- Job: press on the long side of a layer of shrink-wrapped packs, so that they don't spread while a robot swings the layer round.
- Layer side: 1,200 mm long, 270 high, seven packs. Contact should reach well out toward the ends and stay in the upper half.
- Datum: a level hinge axis, 92 mm above the layer's top. Closed, the part hangs upright, with its inner face 35 mm outside the axis and against the packs.
- Carriers: three arms, each 10 mm thick, at 0 and ±163 mm along the axis. Their end faces run from 12 mm above the axis to 20 below. Only the outer two turn on the hinge.
- Drive: an air cylinder that pushes the middle arm with up to 480 N, 50 mm above the axis, so up to 24 N m about the hinge.
- Weight comes off the robot's payload, and the part should not hide the packs from the operator.
- People handle it when they clear a jam.
- Quantity: 800 a year.

A solid plate of this span would be heavy and would hide the packs, so I cut two open wings from 8 mm 6061-T6. They meet in a 36 mm high bar that carries the arms, with 2 mm to spare for the welds above and below.

The wings spread to 960 mm along the 1,200 mm side. Each presses with a 20 mm rail near its foot, 78 to 98 mm below the layer's top, and with a lower toe toward the middle that ends at 128 mm. That is still the upper half.

The sloping outer member carries most of the packs' load and is about 42 mm wide at its root. If one far corner took all 24 N m, it would see 126 N over some 340 mm, or about 95 MPa.

The bar alone would be too weak. The cylinder's 480 N and the packs' 126 N are held by the outer arms, 303 N each at 163 mm from the middle. Less the packs' 63 N a side at some 265 mm, that bends the bar with 33 N m beside the middle arm's weld and at every layer. A plain 36 x 8 mm section would see about 85 MPa, and welded aluminium bears only some 25 MPa for millions of cycles. So a flat of 330 x 25 x 8 mm, cut from the same sheet, stands on edge along the bar's outer face, welded along both sides. With it the bending makes 8 MPa at the arm's weld and 17 MPa at the flat's free edge. It adds 0.2 kg.

One laser cut makes outline and windows. Corners are rounded and edges broken for the hands that clear jams. It is left unpainted.

CAD program (CadQuery, mm):

```python
"""Side flap. Two open wings that press on the long side of the layer; x is down from the hinge axis, y along it, and z = 0 is the inner face, 35 mm outside it."""

import cadquery as cq

FLAP_T = 8
FLAP_DROP = 205


def plate(corners, thickness):
    """A plate through (x, y, radius) corners."""
    body = cq.Workplane("XY").polyline([(x, y) for x, y, r in corners]).close().extrude(thickness)
    for x, y, r in corners:
        body = body.edges(cq.selectors.NearestToPointSelector((x, y, thickness / 2))).fillet(r)
    return body


FLAP_TOP, FLAP_BAR = 14, 36
STIFFENER = (330, 25)  # length and depth of the flat on the bar's outer face, which keeps the push on the middle arm from cracking the bar

bar = FLAP_BAR - FLAP_TOP
wing = [(-FLAP_TOP, 195, 10), (FLAP_DROP - 40, 480, 10), (FLAP_DROP - 15, 480, 8), (FLAP_DROP - 15, 150, 10), (FLAP_DROP + 15, 130, 8), (FLAP_DROP + 15, 45, 10), (120, 60, 10), (bar, 145, 6)]
window = [(28, 182, 8), (FLAP_DROP - 35, 415, 5), (FLAP_DROP - 35, 150, 8), (110, 122, 8)]

stiffener = (
    cq.Workplane("XY", origin=((bar - FLAP_TOP) / 2, 0, FLAP_T))
    .box(FLAP_T, *STIFFENER, centered=(True, True, False))
    .edges("|X and >Z")
    .fillet(20)
)

flap = plate(wing + [(x, -y, r) for x, y, r in wing[::-1]], FLAP_T)
for way in (1, -1):
    flap = flap.cut(plate([(x, way * y, r) for x, y, r in window], FLAP_T))
flap = flap.union(stiffener)  # welded on along the middle of the bar

result = flap
```
